- Covers a key box, 244 x 96 mm outside, and is held shut by up to 12 padlocks. 3,000 a year, red.
- Datum: floor underside, mid-length, mid-depth.
- It lands at z = 147 on the latch end, whose hems reach x = 123.4.
- Hinge axis: x = −127.7, z = 130.5; it opens 207°. The hinge leaf, 64.6 wide, fits inside the lid: outer face x = −124.5, top z = 147.
- Wall holes: 10 wide, every 30 from x = −60 to 90, z = 120 to 138; the first two end at 135. Shackles: 6 to 6.5 mm.
- One padlock anywhere must keep the keys in. Key heads are 20 to 30 wide, 2 to 2.5 thick; late keys enter with the lid shut.
- M4 handle screws at x = ±46; 4 mm catch rivets at the latch end, z = 127.25 and 139.25.
- Handle pull: 200 N, spread by a steel backing strip, 130 x 30 x 1.5, spot-welded under the middle of the lid's top.

I fold the lid from one 1 mm DC01 blank, 251 x 100 mm when finished. The short skirts are folded first and the long ones over their ends. The four seams are welded, so that the skirts share the handle's pull.

One 6 mm shackle at x = −60 leaves 9 mm of play, which becomes 34 mm at the far end. The long skirts and the latch-end skirt are therefore 44 mm deep and still lap the rim by 9 mm. The hinge-end skirt is only 12 mm deep: below the axis it would swing into the box. The long skirts slope up to meet it.

The top has twelve 10 x 18 holes and each long skirt six, too short for a 20 mm key head. The skirts' holes match the walls' full-length ones. Late keys go through a 35 x 3 slot at x = 100. Screw holes are 4.5 mm, rivet holes 4.2 mm.

The part in CadQuery (millimetres):

```python
"""Lid. A top with four skirts; the long ones cover the ends of the short ones."""

import math

import cadquery as cq

T = 1  # shell, end panels and lid
BEND_R = 1  # inside radius in the 1 mm sheet
OUTER_R = BEND_R + T
SEAM = 0.2  # gap where two flanges meet
SEAT = 147  # the lid lands on the latch panel's hems
LID_LENGTH, LID_DEPTH = 251, 100
TOP = SEAT + T
SKIRT, HINGE_SKIRT = 44, 12  # the skirt at the latch end is as deep as the long ones
SKIRT_SLANT = 30  # length of the cut-away toward the hinge
KEY_SLOT_L, KEY_SLOT_W, KEY_SLOT_X = 35, 3, 100
HOLE_L, HOLE_W = 18, 10
PLACES, PITCH, FIRST_X = 6, 30, -60
PLACE_X = [FIRST_X + k * PITCH for k in range(PLACES)]
TOP_HOLE_Y = LID_DEPTH / 2 - 13.5
SIDE_HOLE_Z = TOP - 19
HANDLE_SPAN = 92
SCREW_HOLE = 4.5
LATCH_Z = TOP - SKIRT - 6  # the pivot lies just under the skirt
WIRE_D = 2.5
BAIL_REACH = 17
HOOK_R = 1.5
HOOK_Z = LATCH_Z + BAIL_REACH + HOOK_R - WIRE_D / 2
CATCH_RIVETS = (12, 24)
RIVET_HOLE = 4.2


def side_holes(length=HOLE_L, places=PLACE_X):
    """Upright padlock holes, in a plane parallel to the long walls; all begin at the same height."""
    return (
        cq.Workplane("XZ")
        .pushPoints([(x, SIDE_HOLE_Z - (HOLE_L - length) / 2) for x in places])
        .slot2D(length, HOLE_W, 90)
    )


def lid_openings():
    """The key slot and the holes for the handle's screws."""
    return (
        cq.Workplane("XY", origin=(0, 0, TOP))
        .pushPoints([(KEY_SLOT_X, 0)])
        .slot2D(KEY_SLOT_L, KEY_SLOT_W, 90)
        .pushPoints([(-HANDLE_SPAN / 2, 0), (HANDLE_SPAN / 2, 0)])
        .circle(SCREW_HOLE / 2)
    )


end = LID_LENGTH / 2
lid = (
    cq.Workplane("XY", origin=(0, 0, TOP - SKIRT))
    .box(LID_LENGTH, LID_DEPTH, SKIRT, centered=(True, True, False))
    .faces(">Z")
    .edges()
    .fillet(OUTER_R)
)
room = (
    cq.Workplane("XY", origin=(0, 0, SEAT - SKIRT))
    .box(LID_LENGTH - 2 * T, LID_DEPTH - 2 * T, SKIRT, centered=(True, True, False))
    .faces(">Z")
    .edges()
    .fillet(BEND_R)
)
lid = lid.cut(room)

# cut-away toward the hinge, and the skirts' holes
cutaway = (
    cq.Workplane("XZ")
    .polyline([
        (-end, TOP - HINGE_SKIRT),
        (-end, TOP - SKIRT),
        (T - end + SKIRT_SLANT, TOP - SKIRT),
        (T - end, TOP - HINGE_SKIRT),
    ])
    .close()
    .extrude(LID_DEPTH, both=True)
)
lid = lid.cut(cutaway).cut(side_holes().extrude(LID_DEPTH, both=True))

top_holes = (
    lid_openings()
    .pushPoints([(x, side * TOP_HOLE_Y) for x in PLACE_X for side in (-1, 1)])  # padlock holes
    .slot2D(HOLE_L, HOLE_W, 90)
    .extrude(-T)
)
lid = lid.cut(top_holes)

rivet_holes = (
    cq.Workplane("YZ", origin=(LID_LENGTH / 2, 0, HOOK_Z))
    .pushPoints([(0, z) for z in CATCH_RIVETS])
    .circle(RIVET_HOLE / 2)
    .extrude(-T)
)
lid = lid.cut(rivet_holes)

# The mitred corners and their seams are welded shut and dressed, to pass the handle's pull on; the weld metal isn't drawn
flare = OUTER_R * math.tan(math.radians(30))
corner = (
    cq.Workplane("XY", origin=(0, 0, TOP - OUTER_R))
    .rect(2 * T, 2 * (T + SEAM))
    .workplane(offset=OUTER_R)
    .rect(2 * (T + flare), 2 * (T + SEAM + flare))
    .loft()
    .val()
)
corners = (
    cq.Workplane("XY")
    .rarray(LID_LENGTH, LID_DEPTH, 2, 2)
    .eachpoint(lambda loc: corner.moved(loc))
)
seams = (
    cq.Workplane("XY", origin=(0, 0, TOP - SKIRT))
    .rarray(LID_LENGTH, LID_DEPTH - 2 * T - SEAM, 2, 2)
    .rect(2 * T, SEAM)
    .extrude(SKIRT)
)
lid = lid.cut(corners).cut(seams)

result = lid
```
